A braided fibre wire, 0.5 mm thick, leaves a printed housing through a 3.2 mm hole in a wall 2.5 mm thick. Design the guide that sits in this hole.

With the wall's outer face as datum, the wire arrives from inside up to 35° off the hole's axis and leaves outward close to the axis. It runs both ways at up to 355 mm/s, with a pull of up to 7.1 N. It must not rub on the plastic or on any sharp edge.

Nothing may stand out on the inner side. Outside, keep below 1 mm, because a steel wire fitting may come in along the wire and knock on the guide. The room is dry. Forty a year are needed.

A fibre wire that bends 35° under load needs a smooth, rounded metal mouth. Brass C360 turns cleanly at this size and polishes well.

The bore is 1.2 mm, which gives the 0.5 mm wire room to lie aslant. Both mouths are rounded to 0.5 mm, since the wire runs both ways and may swing outside as well.

The shank is 2.9 mm in diameter and 2.5 mm long, so it ends flush with the wall's inner face. It leaves 0.15 mm a side for glue in the 3.2 mm hole.

A flange, 5 mm across and 0.8 mm thick, lies on the outer face. When the wire fitting knocks on it, the flange passes the blow to the wall and spares the glue. Small chamfers of 0.2 mm break the outer edges at both ends.

The part in CadQuery (millimetres):

```python
"""Eyelet."""

import cadquery as cq

EYELET_D = 2.9
EYELET_L = 2.5
EYELET_FLANGE_D = 5
EYELET_FLANGE_T = 0.8
EYELET_BORE = 1.2
EYELET_MOUTH_R = 0.5
EYELET_CHAMFER = 0.2

barrel = cq.Workplane("XY").circle(EYELET_D / 2).extrude(-EYELET_L)

eyelet = (
    cq.Workplane("XY")
    .circle(EYELET_FLANGE_D / 2)
    .extrude(EYELET_FLANGE_T)
    .union(barrel)
    .faces("<Z or >Z")
    .edges()
    .chamfer(EYELET_CHAMFER)
    .faces(">Z")
    .workplane()
    .hole(EYELET_BORE)
    .edges("%CIRCLE")
    .edges(cq.selectors.RadiusNthSelector(0))
    .fillet(EYELET_MOUTH_R)
)

result = eyelet
```
